An inflatable boat hull tapers to an open end at the stern, and this part must close it from inside and back the cloth while its seams are made. Take the centre of the open end as datum. There the cloth is 75 mm across outside; 110 mm further forward it is 181 mm across, with its centre 32 mm higher. The cloth is 0.9 mm thick.

Along the bottom the cloth's edges meet in a butt seam with a 0.3 mm gap. Inside, over this seam, a keel tape 50 mm wide and 0.9 mm thick starts 40 mm forward of the datum and must lie between cloth and part. Aft of the tape the part itself must seal the seam. A ring tape starts 85 mm forward; stay clear of it. The hull is held at 0.25 bar, and its relief valve opens at 0.28 bar. The part goes in from the wide side, before the rest of the hull is joined on. It must hold air for years in fresh and salt water. We need 20 a year.

The pressure pushes aft, so I let the shape hold the part: a closed cone that is wider than the opening wedges itself tighter as the hull fills. At 0.28 bar the opening sees only 0.028 × π × 37.5² = 124 N.

Twenty skewed cones a year don't pay for a mould, so they are printed in PA12 powder. Printed nylon can leak, so paint makes them airtight.

The cone is 68 mm long and ends 15 mm short of the ring tape. Its outside follows the cloth's inner face with 0.1 mm left for glue. The wall is 3.3 mm, because a recess for the keel tape takes some of it and leaves 2.4 mm. The recess is 54 mm wide and starts 2 mm before the tape, so the tape's end lies flush and doesn't lift the cone off the cloth. The 2 mm left beside and before the tape is 1 mm deep and must be filled with glue, or air creeps round the tape's end and out through the bare seam. The flat end is 2.5 mm thick; at this pressure it is stressed to about 7 MPa at most.

The part in build123d (millimetres):

```python
"""Stern cone. x runs forward and z up from the hull's axis; the datum, the centre of the open end, lies at (60, 0, -112.5)."""

import math
from bisect import bisect
from build123d import *

HULL_R = 230
SKIN = 0.9
STERN = [(60, -75, -150), (170, 10, -171), (300, 86, -190), (430, 140, -204), (570, 178, -216), (750, 208, -225), (950, 224, -229), (1200, HULL_R, -HULL_R)]
BOW = [(3200, HULL_R, -HULL_R), (3420, 225, -224), (3600, 207, -203), (3760, 177, -169), (3930, 127, -117), (4100, 63, -45), (4180, 32, -4)]
TAPE_HALF = 25
KEEL_X = (100, 4095)
STERN_CONE = (62, 130)
CAP_WALL = 2.5
CAP_GLUE = 0.1
X = Vector(1, 0, 0)
Z = Vector(0, 0, 1)


def outline(points):
    """A face through points; a third number is the radius of the arc that leads to the point, positive if it turns left."""
    edges = []
    for a, b in zip([points[-1], *points], points):
        p, q = Vector(*a[:2]), Vector(*b[:2])
        if len(b) > 2:
            sag = b[2] - math.copysign(math.sqrt(max(b[2] ** 2 - (q - p).length ** 2 / 4, 0)), b[2])
            edges.append(Edge.make_three_point_arc(p, (p + q) / 2 + (q - p).normalized().cross(Z) * sag, q))
        elif (q - p).length > 1e-6:
            edges.append(Edge.make_line(p, q))
    face = Face(Wire(edges))
    return face if face.normal_at().Z > 0 else -face


def pad(face, plane, start, end, mode=Mode.ADD):
    """Extrudes a sketch on a plane between two offsets."""
    extrude(plane.offset(start) * face, end - start, dir=plane.z_dir, mode=mode)


ROWS = STERN + BOW


def row_circle(k, out):
    """Height of the centre and radius at row k, that far outside the skin."""
    a, b = (STERN[-1], BOW[0]) if ROWS[k][1] == HULL_R else (ROWS[max(k - 1, 0)], ROWS[min(k + 1, len(ROWS) - 1)])
    top, bottom = (ROWS[k][n] + way * out * math.hypot(1, (b[n] - a[n]) / (b[0] - a[0])) for n, way in ((1, 1), (2, -1)))
    return (top + bottom) / 2, (top - bottom) / 2


def hull_circle(x, out=0.0):
    """Height of the centre and radius of the section at x, that far outside the skin."""
    k = min(max(bisect([row[0] for row in ROWS], x) - 1, 0), len(ROWS) - 2)
    t = (x - ROWS[k][0]) / (ROWS[k + 1][0] - ROWS[k][0])
    return tuple(a + t * (b - a) for a, b in zip(row_circle(k, out), row_circle(k + 1, out)))


def hull_ring(x, centre, radius):
    return Face(Wire.make_circle(radius, Plane((x, 0, centre), x_dir=Z, z_dir=X)))


def hull_stations(start, end):
    return [start, *(row[0] for row in ROWS if start < row[0] < end), end]


def hull_loft(out, start, end, mode=Mode.ADD):
    loft([hull_ring(x, *hull_circle(x, out)) for x in hull_stations(start, end)], ruled=True, mode=mode)


def hull_layer(outer, inner, start, end):
    with BuildPart() as layer:
        hull_loft(outer, start, end)
        hull_loft(inner, start, end, Mode.SUBTRACT)
    return layer.part


def keel_zone(half, start, end):
    """The room under the hull's centres, as far as half to each side of the keel."""
    with BuildPart() as zone:
        pad(outline([(start, -2 * HULL_R), (end, -2 * HULL_R), *((x, hull_circle(x)[0]) for x in hull_stations(start, end)[::-1])]), Plane.XZ, -half, half)
    return zone.part


def tip_cone(tip, mouth, tape_end):
    """Glued inside the skin, with a recess for the end of the keel tape."""
    inward = math.copysign(1, mouth - tip)
    lap = sorted((tape_end - 2 * inward, mouth))
    with BuildPart() as recess:
        add(hull_layer(SKIN, -2 * SKIN - CAP_GLUE, *lap))
        add(keel_zone(TAPE_HALF + 2, *lap), mode=Mode.INTERSECT)
    with BuildPart() as cone:
        hull_loft(-SKIN - CAP_GLUE, *sorted((tip, mouth)))
        hull_loft(-2 * SKIN - CAP_WALL, *sorted((tip + inward * CAP_WALL, mouth)), Mode.SUBTRACT)
        add(recess.part, mode=Mode.SUBTRACT)
    return cone.part


result = tip_cone(*STERN_CONE, KEEL_X[0])
```
